A battery case is a folded tray under a folded cover, and dew must not enter where they meet. The cover is 204 × 357 mm inside. When it is shut, its roof is 2.5 mm above the tops of the tray's two long walls, whose outer faces are 204 mm apart. These walls are 356 mm long. The roof's corners are cut away for folding, so that its last 8.5 mm at each end are only 197 mm wide. Foam 5 mm thick lines the cover's end walls. From the roof's centre, with y along its length, a power socket of 72 × 30 mm passes up through the roof at x 52, y 153. A charging socket's nut, 31 mm over its corners, sits at x 0, y 100. Two handle screws with 9.5 mm heads are at x ±60, y 0. The cover comes off for service. At four cases per craft, 120 are needed a year.

Folded sheet is never quite straight, so the seal has to be soft and thick enough to take up the error. I choose 4 mm foam, which the tray's walls press down to 2.5 mm. It fills the cover's whole inside, 204 × 357 mm, as one piece. A narrow frame would have corner joints that could leak, and would be hard to stick on straight. Self-adhesive foam stays with the cover when it is lifted.

The corners need a longer roof. With a full-width part of 340 mm, the last 8 mm of each tray wall push on foam with no metal behind it, and 3.5 mm of that lies inside the end walls' foam, where dew could creep in. I therefore ask the cover's designer to lengthen the full-width part to 352 mm before the cases are made. It then backs the seal to 2.5 mm past the inner face of the end walls' foam, and still stops 1 mm short of the end bends. The seal already fills these corners, so it fits the longer part as it is; on a cover without it, the corners are not surely tight.

The power socket passes through a window of 71 × 29 mm, 0.5 mm tight on every side, so the foam closes round it. The nut and the screw heads need the opposite: they must clamp on metal. Holes of 34 and 12 mm keep the foam clear of them. The outline is laser-cut from sheet, which needs no cutting die for 120 pieces.

CAD program (build123d, mm):

```python
"""Lid seal, seen from above; the face at z = 4 is the adhesive one, under the roof."""

import math
from collections import namedtuple
from build123d import *

K_FACTOR = 0.38
PACK_L = 360
PACK_W = 204
PACK_T = 1.5
SOCKET_AT = (52, 153)
SOCKET_SIZE = (72, 30)
HANDLE_PITCH = 120
CHARGE_AT = (0, 100)
LID_SEAL_T = 4
SEAL_SQUEEZE = 1
Z = Vector(0, 0, 1)


def holes(points, d):
    with Locations(*points):
        Circle(d / 2, mode=Mode.SUBTRACT)


Sheet = namedtuple("Sheet", "blank thickness bends", defaults=[()])


def allowance(angle, radius, thickness):
    return math.radians(abs(angle)) * (radius + K_FACTOR * thickness)


def lid_seal_sheet():
    """Lines the cover's top, is squeezed on the tray's walls, and closes round the socket."""
    with BuildSketch() as blank:
        Rectangle(PACK_W, PACK_L - 2 * PACK_T)
        with Locations(SOCKET_AT):
            Rectangle(SOCKET_SIZE[0] - SEAL_SQUEEZE, SOCKET_SIZE[1] - SEAL_SQUEEZE, mode=Mode.SUBTRACT)
        holes([CHARGE_AT], 34)
        holes([(x, 0) for x in (-HANDLE_PITCH / 2, HANDLE_PITCH / 2)], 12)
    return Sheet(blank.sketch, LID_SEAL_T)


sheet = lid_seal_sheet()

with BuildPart() as part:
    extrude(sheet.blank, amount=sheet.thickness, dir=Z)
    for bend in sheet.bends:
        out, width = Vector(bend.out), allowance(bend.angle, bend.radius, sheet.thickness)
        root = Vector(bend.at) - out * width / 2
        flange = split(part.part, Plane(root + out * width, z_dir=out), mode=Mode.PRIVATE)
        split(bisect_by=Plane(root, z_dir=out), keep=Keep.BOTTOM)
        axis = Axis(root + Z * (sheet.thickness + bend.radius if bend.angle > 0 else -bend.radius),
                    out.cross(Z) * math.copysign(1, bend.angle))
        revolve(part.faces().filter_by(lambda f: abs((f.center() - root).dot(out)) < 1e-4 and f.normal_at().dot(out) > 0.999), axis,
                abs(bend.angle))
        add(flange.translate(-out * width).rotate(axis, abs(bend.angle)))

result = part.part
```
